A spinning disc breaks liquid into droplets under a spray drone. A higher speed makes finer drops.

Datum: the shoulder of the motor's vertical shaft, z up.

- The shaft is 6 mm across down to the shoulder. Below the shoulder it is a 5 mm hexagon, 11.5 mm long, with an M3 thread in its end.
- Liquid drips from six holes at a radius of 18.5 mm, up to 8 l/min in all.
- A fixed skirt overhead slopes down to z = -7 at a radius of 41 to 43 mm.
- The motor gives 0.2 N m lasting. It should hold 8500 rpm at full flow and 15,000 rpm at 4.5 l/min.
- The liquid is pesticide or fertiliser, and must leave the rim evenly.
- The user takes the disc off to clean it.
- 400 a year.

Torque sets the diameter. Throwing off liquid takes mass flow x speed x radius². With a radius of 41 mm, 8 l/min at 8500 rpm needs 0.133 x 890 x 0.041² = 0.2 N m, and so does 4.5 l/min at 15,000 rpm. A larger disc would overload the motor.

Acetal stands the liquids and is light. At 15,000 rpm the rim runs at 64 m/s, which stresses it by only about 5 MPa. I turn the disc, so that it runs true.

The face lies 9 mm below the shoulder, which leaves 2 mm under the skirt. From just outside the drip circle, 24 grooves run to the rim, 1.6 mm wide and 0.8 mm deep. They share the liquid out and stop it from slipping. The rim thins to 1.5 mm.

A hub 14 mm across carries a broached hexagon. In the underside, a recess for the washer, 8 mm across and 0.4 mm deep, leaves the hexagon 11.6 mm deep. That is 0.1 mm more than the shaft, so a screw and washer clamp the disc against the shoulder. Without the recess they would crush the hub: round the hexagon the shoulder bears on only 6 mm², and 0.5 N m on the screw pulls with about 800 N, or 130 MPa, where acetal yields at about 70. With it, the hub is nipped by only 0.1 mm before the washer meets the shaft's end, which takes the rest of the pull.

The model, in FreeCAD:

```python
"""Spray disc. The shoulder of the motor's shaft lies at z = -260."""

import math
import FreeCAD as App
import Part
from FreeCAD import Vector

DISC_Z, DISC_HEX, DISC_GROOVES, DISC_GROOVE = (-272, -269), 5, 24, (1.587, 0.8, 22)  # width, depth, from radius
DISC = [(0, -260), (7, -260), (7, DISC_Z[1]), (41, DISC_Z[1]), (41, -270.5), (36, DISC_Z[0]), (4, DISC_Z[0]), (4, -271.6), (0, -271.6)]  # the last step is the washer's recess, 0.1 below the shaft's end


def turned(profile):
    """The solid of revolution about z through these (radius, z)."""
    points = [Vector(r, 0, z) for r, z in profile]
    face = Part.Face(Part.makePolygon(points + points[:1]))
    return face.revolve(Vector(0, 0, 0), Vector(0, 0, 1), 360)


width, depth, start = DISC_GROOVE
disc = turned(DISC)

# hexagonal hole, with a corner on +x
radius = (DISC_HEX + 0.05) / 2 / math.cos(math.pi / 6)
corners = [Vector(radius * math.cos(i * math.pi / 3), radius * math.sin(i * math.pi / 3), DISC_Z[0]) for i in range(6)]
hexagon = Part.Face(Part.makePolygon(corners + corners[:1]))
disc = disc.cut(hexagon.extrude(Vector(0, 0, 20)))

# radial grooves, round at the inner end and open at the rim
end, top = start + 24, DISC_Z[1]
a, b = Vector(end, -width / 2, top), Vector(start, -width / 2, top)
c, d = Vector(start, width / 2, top), Vector(end, width / 2, top)
slot = Part.Wire([
    Part.LineSegment(a, b).toShape(),
    Part.Arc(b, Vector(start - width / 2, 0, top), c).toShape(),
    Part.LineSegment(c, d).toShape(),
    Part.LineSegment(d, a).toShape(),
])
groove = Part.Face(slot).extrude(Vector(0, 0, -depth))
disc = disc.cut([groove.rotated(Vector(0, 0, 0), Vector(0, 0, 1), i * 360 / DISC_GROOVES) for i in range(DISC_GROOVES)])

result = disc
Part.show(result)
```
